A motor's bare shaft end must reach the customer without rust or knocks, and the lip of the oil seal behind it must stay clean. The protection is pushed on by hand, stays on in transport and is pulled off and thrown away; 30,000 are used a year. From the motor's mounting face, the shaft is 22 mm in diameter between 8 and 55 mm out and 25 mm nearer the motor. An 8 mm wide key lies in it from 19 mm out to the end, its top 14 mm from the axis. The flat boss round the seal stands 6 mm out and is 54 mm across. The seal is 45 mm across and lies with its open side outward, 0.3 mm behind the boss's face.

Soft LDPE can stretch over the shaft and costs little, so one moulding covers shaft and seal without a clip. It keeps off knocks and dirt, but not damp air, which gets in under the brim: against rust, the bare shaft must be wiped with rust-preventing oil before the cap goes on.

The sleeve's inside is about 21.7 mm at the shaft's end and widens with 0.5° of draft. It therefore grips only the outer 18 mm or so of the shaft; the rest slides easily, and the same draft frees the part from its core. The wall is 1.3 mm.

A ridge along one side makes room for the key: 8.4 mm wide inside at its narrowest, with 2.7 mm over the key's top. At the motor end the sleeve opens into a cone with a 50 mm brim, which clears the 25 mm step and covers the whole seal. In its place it ends 0.2 mm short of the boss's face, which stops it if it is pushed hard. A 40 mm brim would cover the seal's lip too, but it is 5 mm narrower than the seal: it would leave the seal's rim open to dust, and a hard push could drive it about 2.4 mm further, into the seal.

The gate is in the middle of the closed end. Its pip stands in a 0.3 mm deep dimple, so it does not stick out.

CAD program (OpenSCAD, mm):

```openscad
// Shaft cap. z = 0 is the motor's mounting face and z runs into the motor, so the shaft's end is at z = -55; the key lies toward +y.

$fn = 192;
eps = 0.01;

CAP_D = 24.2;
CAP_WALL = 1.3;
CAP_END = -59;
CAP_DRAFT = 0.5;
CAP_RIDGE = 11;
CAP_RIDGE_TOP = 18;
CAP_SKIRT_D = 50;
CAP_BRIM = 1.3;  // the brim spans the 45 seal, so that the boss round it stops the cap
CAP_CONE_AT = -11.5;
CAP_MOUTH_AT = -6.2;
CAP_DIMPLE = [3, 0.3];
CAP_PIP = 1.4;

function lean(depth, draft) = depth * tan(draft);

function unit(v) = v / norm(v);

// The arc that rounds corner p between its neighbours a and b
function fillet(a, p, b, radius, steps = 16) =
    let (
        u = unit(a - p),
        v = unit(b - p),
        half = acos(u * v) / 2,
        centre = p + unit(u + v) * radius / sin(half),
        from = p + u * radius / tan(half) - centre,
        to = p + v * radius / tan(half) - centre,
        start = atan2(from.y, from.x),
        sweep = (atan2(to.y, to.x) - start + 540) % 360 - 180
    )
    [for (i = [0:steps]) let (t = start + sweep * i / steps) centre + radius * [cos(t), sin(t)]];

// The sleeve with its ridge over the key and its brimmed skirt; inset by the wall, it is the hollow.
module cap_sleeve(inset) {
    end = CAP_END + inset;
    r = CAP_D / 2 - inset;
    cone = CAP_SKIRT_D / 2 - CAP_BRIM;
    brim_at = CAP_MOUTH_AT - CAP_WALL;
    slope = (cone - CAP_D / 2) / (brim_at - CAP_CONE_AT);
    knee = CAP_CONE_AT + inset * (sqrt(1 + pow(slope, 2)) - 1) / slope;
    top = CAP_MOUTH_AT + (inset > 0 ? eps : 0);
    lip = inset > 0
        ? [[cone - CAP_WALL / 2, CAP_MOUTH_AT], [cone - CAP_WALL / 2, top]]
        : [[cone, brim_at], [CAP_SKIRT_D / 2 - 0.1, brim_at], [CAP_SKIRT_D / 2, CAP_MOUTH_AT]];
    foot = [r + lean(inset, CAP_DRAFT), end];
    bend = [r + lean(knee - CAP_END, CAP_DRAFT), knee];

    rotate_extrude()
        polygon(concat(
            [[0, end]],
            fillet([0, end], foot, bend, 1.5 - inset),
            fillet(foot, bend, lip[0], 1.5 + inset),
            lip,
            [[0, top]]
        ));

    grow = lean(CAP_MOUTH_AT - end, CAP_DRAFT);
    corner = 2.2 - inset;
    x = CAP_RIDGE / 2 - inset + grow - corner;
    hull()
        for (px = [-x, x], py = [corner, CAP_RIDGE_TOP - inset + grow - corner])
            translate([px, py, end])
                cylinder(h = CAP_MOUTH_AT - end, r1 = corner - grow, r2 = corner);
}

difference() {
    cap_sleeve(0);
    cap_sleeve(CAP_WALL);
    // The gate's pip stands in a dimple
    d = CAP_DIMPLE[0];
    deep = CAP_DIMPLE[1];
    rotate_extrude()
        polygon([
            [CAP_PIP / 2, CAP_END - eps],
            [d / 2, CAP_END - eps],
            [d / 2, CAP_END],
            [d / 2 - deep, CAP_END + deep],
            [CAP_PIP / 2 + 0.05, CAP_END + deep],
            [CAP_PIP / 2, CAP_END]
        ]);
}
```
